Turned by gloved fingers with 200 N mm at most, this piece selects which of three infusion lines are joined, shows the setting, and seals against 2 bar. It works in a stiff plastic barrel; from the plane of the ports, the bore is Ø7.94 mm, widening 3% upward, from −2.2 to 2.7, with holes of Ø1.75 at 0° and Ø2 at 180° and 270°; below lie a seat at −2.2, a ring of Ø7.0 down to −4.7, and a Ø7.9 recess to the foot at −5.8. Eight ribs reach in to Ø8.2 in a Ø8.5 mouth between 3 and 5, the barrel's top, and caps of Ø10.4 on the ports start 7.7 mm from the axis. It must turn endlessly, stay in against a pull, and bear drugs and 25 kGy; the yearly need is 20 million.

A Ø8.00 taper, 0.06 mm over the bore, makes the seal. The piece has to slide under that pressure and also snap past a ring, so I choose radiation-stable medical polypropylene, injection moulded with the sealing face in one piece of steel.

Three Ø2 passages form a T in a 1.2 mm web, each in a Ø3.5 duct. The plug is hollow above and below, which keeps the walls thin and lets them spring. A step lands on the seat. The closed skirt ends in a Ø7.4 barb that catches 0.2 mm under the ring; passing it costs 0.4 / 7.4 = 5.4% of squeeze, close to the 6% I allow.

Eight notches, 0.1 mm deep in a Ø8.4 band, take the barrel's ribs without load. Three arms, one over each passage, reach 13.3 mm out and stay about 1.9 mm above the caps. Their finger panels open downward, so they need no slides.

The part in CadQuery (millimetres):

```python
"""Plug."""

import cadquery as cq

PLAY = 0.1  # a small gap
DRAFT = 0.01  # a side, for each mm of depth
EDGE = 0.3
WAYS = (0, 180, 270)
BARREL_TOP = 5.0
BARREL_FOOT = -5.8
PLUG_D, PLUG_TAPER, PASSAGE_D = 8.0, 0.03, 2.0
SEAT_Z = -2.2
CATCH_Z = -4.7
RING_D = 7.0
CLICKS, CLICK_D, CLICK_DEPTH, CLICK_Z = 8, 8.2, 0.1, 3.0
NOTCH_R = 2.5
NOTCH_BLEND = 2.0
HANDLE_TOP, HOLLOW_D = 13.0, 6.9
HOLLOW_END_D, WEB_T, DUCT_D = 6.2, 1.2, 3.5
SKIRT_T, BARB = 0.6, 0.2  # the closed skirt gives as a hoop while its barb passes the ring
ARM_RIM = [(2.6, 3.0, 7.0, 12.6, 13.3, 0.9),
           (3.9, 2.15, 7.0, 12.6, 13.2, 0.9),
           (5.2, 1.55, 7.0, 12.55, 13.1, 0.9),
           (6.6, 1.2, 7.0, 12.5, 13.1, 0.85),
           (8.0, 1.1, 7.0, 12.35, 12.95, 0.8),
           (9.4, 1.2, 7.0, 11.85, 12.6, 0.75),
           (10.6, 1.4, 7.1, 10.8, 12.1, 0.7),
           (11.6, 1.4, 7.15, 9.7, 11.4, 0.7),
           (12.4, 1.15, 7.35, 9.0, 10.6, 0.65),
           (13.0, 0.7, 7.85, 8.7, 9.65, 0.6),
           (13.3, 0.15, 8.45, 8.65, 8.85, 0.55)]
ARM_BLADE = [(2.7, 2.7, 6.4, 12.45, 12.7, 0.95),
             (4.0, 1.75, 6.45, 12.45, 12.7, 0.95),
             (5.3, 1.2, 6.55, 12.4, 12.7, 0.95),
             (6.7, 0.95, 6.9, 12.35, 12.7, 0.95),
             (8.1, 0.85, 7.5, 12.25, 12.6, 0.95),
             (9.5, 0.9, 7.7, 11.7, 12.1, 0.95),
             (11.0, 0.95, 7.3, 10.3, 11.0, 0.95)]
FINGER_PANEL = [(2.0, 12.3), (5.5, 12.3), (7.8, 12.15), (9.4, 11.5), (10.4, 10.1), (10.8, 6.5)]
STEM_D, BARB_Z, PLUG_FOOT = RING_D - 2 * PLAY, CATCH_Z - PLAY, BARREL_FOOT + PLAY / 2
BAND_D = CLICK_D + 2 * CLICK_DEPTH


def plug_r(z):
    return (PLUG_D + PLUG_TAPER * z) / 2


def hub_r(z):
    return BAND_D / 2 + DRAFT * (z - CLICK_Z)


def turned(*corners):
    """A half section revolved about Z: corners (r, z); a third number rounds that corner."""
    points = [corner[:2] for corner in corners]
    section = cq.Sketch().polygon(points + points[:1])
    for r, z, radius in (corner for corner in corners if len(corner) == 3):
        section = section.reset().vertices(cq.selectors.NearestToPointSelector((r, z, 0))).fillet(radius)
    return cq.Workplane("XZ").placeSketch(section.reset()).revolve(360, (0, 0, 0), (0, 1, 0))


def lofted(sections):
    """A smooth body along X whose sides lean in above and below its widest line."""
    wires = []
    for x, half, bottom, widest, top, full in sections:
        quarters = [[(y, widest), (0.93 * y, widest + full * (z - widest)), (full * y, z), (0, z)]
                    for y, z in ((half, top), (-half, top), (-half, bottom), (half, bottom))]
        outline = (
            cq.Workplane("YZ", origin=(x, 0, 0))
            .bezier(quarters[0])
            .bezier(quarters[1][::-1])
            .bezier(quarters[2])
            .bezier(quarters[3][::-1])
            .wire()
        )
        wires.append(outline.val())
    return cq.Workplane(obj=cq.Solid.makeLoft(wires))


def toward(way, body):
    return body.rotate((0, 0, 0), (0, 0, 1), way)


stem, inside, barb = STEM_D / 2, STEM_D / 2 - SKIRT_T, RING_D / 2 + BARB

# Sunk finger panels, open downward, leave only the blade under the rim
panels = (
    cq.Workplane("XZ")
    .spline(FINGER_PANEL)
    .lineTo(FINGER_PANEL[0][0], FINGER_PANEL[-1][1])
    .close()
    .extrude(PLUG_D, both=True)
)
arm = lofted(ARM_RIM).cut(panels).union(lofted(ARM_BLADE))

# Hub and sealing taper, seating step, skirt and barb
plug = turned((0, HANDLE_TOP), (hub_r(HANDLE_TOP), HANDLE_TOP, EDGE), (hub_r(BARREL_TOP), BARREL_TOP), (plug_r(BARREL_TOP), BARREL_TOP), (plug_r(SEAT_Z), SEAT_Z),
              (stem, SEAT_Z, EDGE), (stem, BARB_Z), (barb, BARB_Z), (barb, BARB_Z - EDGE), (stem, PLUG_FOOT), (0, PLUG_FOOT))

# Detent band with its notches
band = (
    cq.Sketch()
    .circle(BAND_D / 2)
    .parray(CLICK_D / 2 + NOTCH_R, 0, 360, CLICKS)
    .circle(NOTCH_R, mode="s")
    .reset()
    .vertices()
    .fillet(NOTCH_BLEND)
    .reset()
)
plug = plug.union(
    cq.Workplane("XY", origin=(0, 0, BARREL_TOP))
    .placeSketch(band)
    .extrude(CLICK_Z + 2 * PLAY - BARREL_TOP)
)

for way in WAYS:
    plug = plug.union(toward(way, arm))
plug = plug.cut(
    cq.Workplane("XY", origin=(0, 0, HANDLE_TOP)).rect(4 * PLUG_D, 4 * PLUG_D).extrude(PLUG_D)
)

# Dry hollows above and below the web
plug = plug.cut(turned((0, HANDLE_TOP), (HOLLOW_D / 2, HANDLE_TOP), (HOLLOW_END_D / 2, WEB_T / 2, EDGE), (0, WEB_T / 2)))
plug = plug.cut(turned((0, PLUG_FOOT), (inside, PLUG_FOOT), (inside + DRAFT * PLUG_FOOT, -WEB_T / 2, EDGE), (0, -WEB_T / 2)))

# T passage: one duct in the web under each arm
duct = cq.Workplane("YZ").circle(DUCT_D / 2).extrude(HOLLOW_END_D / 2 + EDGE)
passage = cq.Workplane("YZ").circle(PASSAGE_D / 2).extrude(PLUG_D)
for way in WAYS:
    plug = plug.union(toward(way, duct))
for way in WAYS:
    plug = plug.cut(toward(way, passage))

result = plug
```
